An indoor robot has a hinged touch flap on each of its two front diagonals. The fittings on the left and right corners are mirror images. Ten flaps a year in all; the mechanism behind should stay visible.

In mm along the hinge pin (positive toward the robot's flank) and up from it:
- hinges, M3: (±23, -9.5), (±39, -9.5)
- guide screw of the return spring, M3: (-23, -26)
- switch leaf, 12 wide, on nuts that hold it 2.4 behind the inner face, M3: (-21, -72), (-21, -81); its free end reaches x = 10 at y = -81 and bends outward through the flap's inner face
- buffers, 12 diameter, glued to the inner face: (-37, -90), (55, -90)
- wrap-round corner guard, M3: (48, -9.5), (48, -53)

A collision puts 200 N on the flap for some milliseconds, at worst midway between the buffers. The pin is 111 above the floor, and 10 must stay free below the flap.

Left and right differ only by mirroring. If the flap is a flat plate with plain through holes, one piece turned over serves both corners, so there is one drawing and one cutting file. That rules out countersinks and bends.

Clear glycol-modified PET sheet, laser-cut and drilled, shows the switch and stands a knock. Midway between buffers 92 mm apart, 200 N gives 4,600 N mm. On 5 mm sheet, 101 high less a 14 mm window, that averages 13 MPa against a yield of about 50. But the blow lands on the 9.5 mm strip under the window, and if that strip carried it alone it would see 116 MPa. The sheet above takes a share that this sum doesn't give, so strength is still open: before the batch is cut, one flap on its hinges and buffers must take 200 N on that strip, midway between the buffers, without cracking or staying bent.

The outline runs from -44 to 62 along the pin, 7 mm past each buffer's centre, so both buffers are fully backed. It starts 3.5 above the pin and ends 97.5 below it, about 14 mm off the floor.

The 26 x 14 window lies behind the leaf's free end, so the leaf can bend into it. Its corners are rounded at 3, and every hole is 3.4 for M3.

CAD program (CadQuery, mm):

```python
"""Side bumper."""

import cadquery as cq

SIDES = (-1, 1)
M3_CLEAR = 3.4
LOWER_Z, LOWER_T = 20, 3  # ground clearance and thickness
LOWER_TOP = LOWER_Z + LOWER_T
POST_L = 90
UPPER_Z = LOWER_TOP + POST_L
SHEET_CORNER = 3  # radius of the window's corners
KNUCKLE = 3.6
HINGE_HOLE_OUT, HINGE_HOLE_PITCH = 9.5, 16
FLAP_T, FLAP_CORNER = 5, 1.5
SIDE_PIN = (190, UPPER_Z - KNUCKLE / 2)
SIDE_HINGE_X, SIDE_FROM, SIDE_TO, SIDE_TOP, SIDE_H = 31, -44, 62, 3.5, 101
SIDE_GUARD = dict(start=37, height=104, screw=11, rows=[-43.5, 0, 43.5])
SIDE_GUARD_TOP = -1  # its second curve leads in between the decks, so that it can't hook on a door post
GUIDE_DOWN = 26
LEAF_W = 12
LEAF_FOOT = 9
LEAF_X, LEAF_Z = -21, LOWER_TOP + 7  # its lower screw
LEAF_HOLES = [(0, 0), (0, LEAF_FOOT)]
LEAF_WINDOW = (26, LEAF_W + 2)  # in the flap, for the leaf to bend into

hinges = [s * SIDE_HINGE_X for s in SIDES]  # the guide screw lies below the first
screws = [x + s * HINGE_HOLE_PITCH / 2 for x in hinges for s in SIDES]
guide = (screws[1], -GUIDE_DOWN)
leaf_down = round(SIDE_PIN[1] - LEAF_Z)
leaf_screws = [(LEAF_X, y - leaf_down) for _, y in LEAF_HOLES]


def guard_screws(guard, top):
    """A guard's two screws on its flap, from the hinge pin: they take its upper two holes."""
    return [(guard["start"] + guard["screw"], top - guard["height"] / 2 + row) for row in guard["rows"][:-3:-1]]


x0 = SIDE_FROM
x1 = SIDE_TO
top = SIDE_TOP
height = SIDE_H
holes = guard_screws(SIDE_GUARD, SIDE_GUARD_TOP)

window = (
    cq.Workplane("XY")
    .center(0, -leaf_down)
    .rect(*LEAF_WINDOW)
    .extrude(FLAP_T)
    .edges("|Z")
    .fillet(SHEET_CORNER)
)

plate = (
    cq.Workplane("XY")
    .center((x0 + x1) / 2, top - height / 2)
    .rect(x1 - x0, height)
    .extrude(FLAP_T)
    .edges("|Z")
    .fillet(FLAP_CORNER)
    .cut(window)
    .faces(">Z")
    .workplane(origin=(0, 0, 0))
    .pushPoints([(x, -HINGE_HOLE_OUT) for x in screws] + [guide] + leaf_screws + holes)
    .hole(M3_CLEAR)
)

result = plate
```
